- Covers the touchscreen on top of a robotic mower, against rain, sun and stray touches.
- Datum: the hinge axis, across the front. The console's deck is 18 mm below it.
- Hinge: 4 mm pin between two eyes of the console; 85 mm free between them.
- Screen glass: 104 long x 112 wide, flush in the deck, beginning 28 mm behind the axis.
- The outside continues the console's. At the deck it is 140 mm wide near the hinge, 172 at 32 mm back and 141 at the rear edge, 148 back. Sides lean in by 25 to 31 degrees; the top falls 4.5 degrees to the rear.
- Behind the rear edge the console rises again, level with the hatch's top: its face is 148.6 mm back at the deck and 148.9 at the top. Beside the hatch, near the rear edge, 28 mm are free to the mower's shell.
- A 6 x 3 mm magnet lies flush in the deck, 139 mm back, to hold it shut.
- Opened with one wet finger past 80 degrees. Sun and hosing. 20,000 a year.

I make it a shallow hood with 2.5 mm walls that rests on the deck round the glass. PC-ABS takes slams and the odd drop of a tool, and a mould gives the sloping sides in one shot. It must be a UV-stabilised grade: sun makes plain PC-ABS brittle.

The knuckle is 84 mm wide, nearly all the room between the eyes, so the hatch can't twist on its pin. Solid, it would sink; it is cored from below into eleven fins, 4 mm thick. Its bore is 4.25 mm, free on the pin. Four webs run back from the knuckle under the roof and spread the pull of the hinge.

A boss near the rear edge holds a second magnet 0.6 mm above the one in the deck. They attract without touching, so they don't chip, and there is no catch to clog. That gap's pull is still to be tested over bumps.

Three raised ribs, 1.4 mm high, cross the top. A shallow notch at the rear edge would give no hold: it could be only 1 mm deep, and the console stands 1.6 mm behind it, level with the top. The sides are flush with the console too. So the hatch has a tab at the foot of its right side wall, close to the rear edge: 25 mm long, 10 mm out and 2.5 mm thick. One wet finger hooks under it and lifts. Of the 28 mm beside the hatch, 18 stay free for the finger's way down. The console's side slopes away below, which leaves 16 mm for the finger under the tab's tip, and the mould needs no slide for it.

The rear wall's foot is 147.5 mm back, 0.5 mm short of the given outline. At 148 mm it would rub: as the hatch opens, the foot would swing to 149.0 mm back at the level of the console's top, 0.1 mm past the console's face, and only the play on the pin would let it by. From 147.5 mm it swings to 148.5 mm there, and clears the face by 0.4 mm.

CAD program (CadQuery, mm):

```python
"""Hatch, in the mower's frame: x to the rear, y across, z up. The hinge axis lies at x = -116, z = 277."""

import math
import cadquery as cq

NICK = 0.5
LID_TOP = 238
CONSOLE_FOOT = (-168, 52), (-116, 76), (-86, 95), (36, 82), (91, 54)
CONSOLE_TOP = (-130, 48), (-110, 56), (-81, 76), (32, 63), (81, 46)
CONSOLE_Z, CONSOLE_WALL, CONSOLE_SLOPE, CONSOLE_CROWN, DECK_Z = LID_TOP + 2, 2.5, 4.5, 273.5, 259
HATCH_X = (-109, 31.5)  # the rear wall's foot swings back by 1 as the hatch opens, and clears the console by 0.4
HINGE = (-116, 277)
KNUCKLE_W = 84
KNUCKLE_FINS = 11
HINGE_PIN = (4, 100)
HATCH_RIBS, HATCH_RIB_W = (-100, -62, -24), 76
HATCH_WEBS, HATCH_MAGNET, HATCH_MAGNET_GAP = (24, 40), (23, 0), 0.6
HATCH_TAB = (3, 84.6), (28, 81.2)  # the finger tab's tip, 10 out from the foot of the side wall


def tan(degrees):
    return math.tan(math.radians(degrees))


def outline(points, radius, inset=0.0):
    """A polygon with rounded corners, shrunk by inset; the points give the half y > 0."""
    points = [*((x, -y) for x, y in points), *points[::-1]]
    wire = cq.Wire.makePolygon([cq.Vector(x, y, 0) for x, y in points], close=True)
    wire = wire.fillet2D(radius, wire.Vertices())
    return wire.offset2D(-inset, "intersection")[0] if inset else wire


def across(points, width=800, plane="XZ"):
    """Extrudes a side profile to both sides."""
    return cq.Workplane(plane).polyline(points).close().extrude(width / 2, both=True)


CROWN_PLANE = cq.Plane(origin=(0, 0, CONSOLE_CROWN), xDir=(1, 0, -tan(CONSOLE_SLOPE)), normal=(tan(CONSOLE_SLOPE), 0, 1))


def below_crown(depth=0.0):
    """All that lies deeper than this under the crown."""
    return cq.Workplane(CROWN_PLANE).workplane(offset=-depth).rect(800, 800).extrude(-100)


def console_block(inset):
    """Console and hatch as one solid, or with inset the room in them."""
    foot = outline(CONSOLE_FOOT, 6, inset * 1.15).moved(cq.Location(cq.Vector(0, 0, CONSOLE_Z)))
    top = outline(CONSOLE_TOP, 5, inset * 1.15).moved(cq.Location(CROWN_PLANE))
    block = cq.Workplane(obj=cq.Solid.makeLoft([foot, top], True))
    return block.intersect(below_crown(inset)) if inset else block


HINGE_BORE = HINGE_PIN[0] + 0.25
(front, rear), (x, z), wall = HATCH_X, HINGE, CONSOLE_WALL

# the room in the hatch, with round corners
room = (
    console_block(wall)
    .intersect(across([(front + wall, DECK_Z - 1), (rear - wall, DECK_Z - 1), (rear - wall - 0.6, 300), (front + wall + 0.6, 300)]))
    .faces(">Z or <X or >X")
    .edges("not <Z")
    .fillet(wall / 2)
)

fin = KNUCKLE_W / (2 * KNUCKLE_FINS - 1)  # cored from below
cores = (
    cq.Workplane("XY", origin=(x + 1.4, 0, z - 6))
    .rarray(1, 2 * fin, 1, KNUCKLE_FINS - 1)
    .rect(8.2, fin)
    .extrude(8.4, taper=1)
)
knuckle = (
    across([(x - 5.2, z), (x - 4.4, z - 2.8), (x - 2, z - 5), (x + 2, z - 5), (x + 5, z - 3.6), (front + 1, z - 2.6),
            (front + 1, z + 6), (x, z + 6), (x - 2, z + 5.2), (x - 4.4, z + 2.8)], KNUCKLE_W + 2)
    .intersect(across([(KNUCKLE_W / 2 - 0.2, z - 6), (KNUCKLE_W / 2, z + 7), (-KNUCKLE_W / 2, z + 7), (-KNUCKLE_W / 2 + 0.2, z - 6)], plane="YZ"))
    .intersect(below_crown())
    .cut(cores)
)

# webs behind the knuckle, and the boss of the magnet that keeps it shut
web_root, web_tip, web_end = 284, z - 6, -36
webs = (
    cq.Workplane(cq.Plane(origin=(0, 0, web_root), xDir=(1, 0, 0), normal=(0, 0, -1)))
    .pushPoints([((front + 1.5 + web_end) / 2, side * y) for y in HATCH_WEBS for side in (1, -1)])
    .rect(web_end - front - 1.5, 1.3 + 2 * (web_root - web_tip) * tan(0.6))
    .extrude(web_root - web_tip, taper=0.6)
)
mouth = DECK_Z + HATCH_MAGNET_GAP
floor, core_top = mouth + 3, DECK_Z + 9.4
boss = (
    cq.Workplane("XZ", origin=(*HATCH_MAGNET, 0))
    .polyline([
        (0, core_top),
        (2.5, core_top),
        (2.5 + (core_top - floor) * tan(1), floor),
        (6.1 / 2, floor),
        (6.1 / 2, mouth + 0.3),
        (6.1 / 2 + 0.3, mouth),
        (4.5, mouth),
        (4.5 + (275 - mouth) * tan(1), 275),
        (0, 275),
    ])
    .close()
    .revolve(360, (0, 0, 0), (0, 1, 0))
)
inside = webs.union(boss).intersect(below_crown(1.6))

# finger tab; the room takes away what reaches inside
tab_points = [(HATCH_TAB[1][0], 60), HATCH_TAB[1], HATCH_TAB[0], (HATCH_TAB[0][0], 60)]
tab = (
    cq.Workplane("XY", origin=(0, 0, DECK_Z))
    .placeSketch(cq.Sketch().polygon([*tab_points, tab_points[0]]).vertices().fillet(3))
    .extrude(wall, taper=1)
)


def at_web(edge):
    """Whether an edge lies where a web meets the roof or the front wall."""
    middle = edge.Center()
    return middle.x < 0 and middle.z > z - 4 and any(abs(abs(middle.y) - y) < 1 for y in HATCH_WEBS)


hatch = (
    console_block(0)
    .intersect(across([(front, DECK_Z), (rear, DECK_Z), (rear - 0.6, 300), (front - 0.6, 300)]))
    .union(tab)
    .cut(room)
    .union(inside)
    .edges()
    .filter(at_web)
    .fillet(NICK)
    .union(knuckle)
)

for start in HATCH_RIBS:  # raised ribs with swept ends
    half = [(start, HATCH_RIB_W / 2 - 2), (start + 14, HATCH_RIB_W / 2 + 6), (start + 22, HATCH_RIB_W / 2 + 6)]
    hatch = hatch.union(
        cq.Workplane(CROWN_PLANE)
        .polyline([*((px, -py) for px, py in half), *half[::-1]])
        .close()
        .extrude(1.4, taper=50)
    )

result = hatch.cut(cq.Workplane("XZ", origin=(x, 0, z)).circle(HINGE_BORE / 2).extrude(KNUCKLE_W / 2, both=True))
```
